One leg of a rigid bicycle fork, the right one, joins the crown to the fork end that holds the front wheel. From the wheel axle's centre, with y up the leg, the crown is a 37 mm steel sleeve round the steering axis, which crosses the leg's plane at y = 394 mm and leans so that it passes 45 mm behind the axle; the fork end is steel, centred 52.5 mm to the right, and enters the leg from y = 90 mm with a spigot 21.6 mm across and 11 mm long. The tyre is 690 mm across and 50 mm wide, hard braking puts 128 N·m into the leg at the crown, the fork is welded and then painted for outdoor use, and 30,000 right legs are needed a year.

Both neighbours are steel and the joints are welded, so I use S355 tube, 25.4 x 1.6 mm. At the crown 128,000 N·mm over 670 mm³ gives 191 MPa, against a yield of 355.

The leg runs straight up beside the wheel, which leaves about 15 mm between tube and tyre. It then turns in to the crown in a single bend of 50 mm radius, about two tube diameters, so an ordinary bending tool can make it. The shoulder still falls 25 degrees, and the bend begins near the tyre's top.

The upper end is coped to the 37 mm sleeve with 0.1 mm of weld gap. The lower end is cut square, and its 22.2 mm bore slips over the spigot. Welding closes the tube at both ends, so a 4 mm hole in the inner wall lets hot air out. It sits 16 mm above the end, clear of the spigot.

The part in FreeCAD (millimetres):

```python
"""Right fork blade. From the wheel axle's centre, x points to the bicycle's left, y up the leg and z forward."""

import math
import FreeCAD as App
import Part
from FreeCAD import Vector

FRONT_HUB = dict(width=100)
RAKE = 45
WELD_GAP, VENT = 0.1, 4  # a closed tube has a hole that lets the hot air out
CROWN_D = 37
BLADE = (25.4, 1.6)
BLADE_R = 50
BLADE_TOP = 391
BLADE_FALL = 25
BLADE_END = 90
FORK_END_T = 5
BLADE_Y = (FRONT_HUB["width"] + FORK_END_T) / 2

BLADE_L = math.hypot(RAKE, BLADE_TOP)

side = -1

# The bend's corner, and the distance from it to the ends of the arc
fall = math.radians(BLADE_FALL)
corner_x, corner_y = side * BLADE_Y, BLADE_L - BLADE_Y * math.tan(fall)
half_bend = (math.pi / 2 - fall) / 2
setback = BLADE_R * math.tan(half_bend)

top = Vector(0, BLADE_L, 0)
bend_start = Vector(corner_x - side * setback * math.cos(fall), corner_y + setback * math.sin(fall), 0)
bend_end = Vector(corner_x, corner_y - setback, 0)
bend_centre = bend_end - Vector(side * BLADE_R, 0, 0)
bend_mid = bend_centre + Vector(side * math.cos(half_bend), math.sin(half_bend), 0) * BLADE_R

path = Part.Wire([
    Part.makeLine(top, bend_start),
    Part.Arc(bend_start, bend_mid, bend_end).toShape(),
    Part.makeLine(bend_end, Vector(corner_x, BLADE_END, 0)),
])

direction = Vector(side * math.cos(fall), -math.sin(fall), 0)
outer = Part.Wire([Part.makeCircle(BLADE[0] / 2, top, direction)])
inner = Part.Wire([Part.makeCircle(BLADE[0] / 2 - BLADE[1], top, direction)])
blade = path.makePipeShell([outer], True, False).cut(path.makePipeShell([inner], True, False))

# The crown's tube leans by the rake in the blade's frame
crown_axis = Vector(0, BLADE_TOP, RAKE).normalize()
cope = Part.makeCylinder(CROWN_D / 2 + WELD_GAP, 200, top - crown_axis * 100, crown_axis)

vent = Part.makeCylinder(
    VENT / 2, BLADE[0], Vector(side * BLADE_Y, BLADE_END + 16, 0), Vector(-side, 0, 0)
)

result = blade.cut(cope).cut(vent)
Part.show(result)
```
